Between the toothed rim of a worm wheel and its shaft sits a hub that must drive the shaft or run free on it. Stations run forward from the rim's middle. The rim is bored 38 mm and is 13 mm wide. The shaft's journal is 26.92 mm across from −6.7 to 15 mm, where a 31 mm collar starts. An 8 mm hardened pin, 40 mm long with a 0.8 mm chamfer at each end, crosses the shaft with its axis at 13 mm; the hub drives it, and it slides 6.7 mm forward to free the hub. It should find the hub again within a short push of the gate. The peak torque is 45 N m, in grease, both ways. The drive is built 4,000 times a year.

The hub needs a bore that runs on steel without a bush, a firm seat for the rim and faces for the pin. Ductile iron does this: its graphite helps when the hub slips on the shaft, and it turns easily from cast bar.

The bore is 27 mm, 0.08 mm over the journal. The rim's seat is 38.08 mm across and knurled, for a press fit against a 44 mm flange that runs from 6.5 to 15 mm.

Two crossed grooves in the front face, 8.2 mm wide and 6 mm deep, take the pin every quarter turn. The pin's 6.7 mm of travel clears them by 0.7 mm. The groove's wall, 4.1 mm off the middle, meets the bore 12.9 mm out; the pin bears on each side from there to its end chamfer at 19.2 mm, 6.3 mm, at a mean arm of 16 mm. At 45 N m that is 1,406 N a side, or about 222 N/mm. The round pin will bed a narrow flat into the iron; how far is to be tested.

CAD program (build123d, mm):

```python
"""Wheel hub. Knurled under the rim. It runs free on the shaft, and drives the dog pin by one of two crossed grooves"""

from build123d import *

LEAD_IN = 0.5
TIGHT = 0.08  # on the diameter of the rim's seat, for the knurled press fit
WHEEL_W, RIM_BORE = 13, 38
JOURNAL_D = 27
HUB_FLANGE_D, HUB_FACE = 44, 15
DOG_D = 8
DOG_BITE = 6
DOG_PLAY = 0.2
DOWN = (Align.CENTER, Align.CENTER, Align.MAX)


def turned(outline):
    """The solid of revolution about z of an outline of (radius, z); a third number rounds that corner."""
    with BuildPart(mode=Mode.PRIVATE) as body:
        with BuildSketch(Plane.XZ) as section:
            Polygon(*[point[:2] for point in outline], align=None)
            for r, z, radius in (point for point in outline if len(point) > 2):
                fillet(section.vertices().sort_by_distance((r, z, 0))[0], radius)
        revolve(axis=Axis.Z)
    return body.part


def bore_outline(d, z0, z1):
    """A through bore with a lead-in at each end, from z1 down to z0."""
    return [(d / 2 + LEAD_IN, z1), (d / 2, z1 - LEAD_IN), (d / 2, z0 + LEAD_IN), (d / 2 + LEAD_IN, z0)]


def hub_outline():
    seat, flange, back = (RIM_BORE + TIGHT) / 2, HUB_FLANGE_D / 2, -WHEEL_W / 2
    return [(seat - LEAD_IN, back), (seat, back + 2 * LEAD_IN), (seat, -back), (flange, -back), (flange, HUB_FACE - LEAD_IN), (flange - LEAD_IN, HUB_FACE)]


with BuildPart() as hub:
    add(turned([*hub_outline(), *bore_outline(JOURNAL_D, -WHEEL_W / 2, HUB_FACE)]))
    with Locations((0, 0, HUB_FACE)), PolarLocations(0, 2, angular_range=180):
        Box(2 * HUB_FLANGE_D, DOG_D + DOG_PLAY, DOG_BITE, align=DOWN, mode=Mode.SUBTRACT)

result = hub.part
```
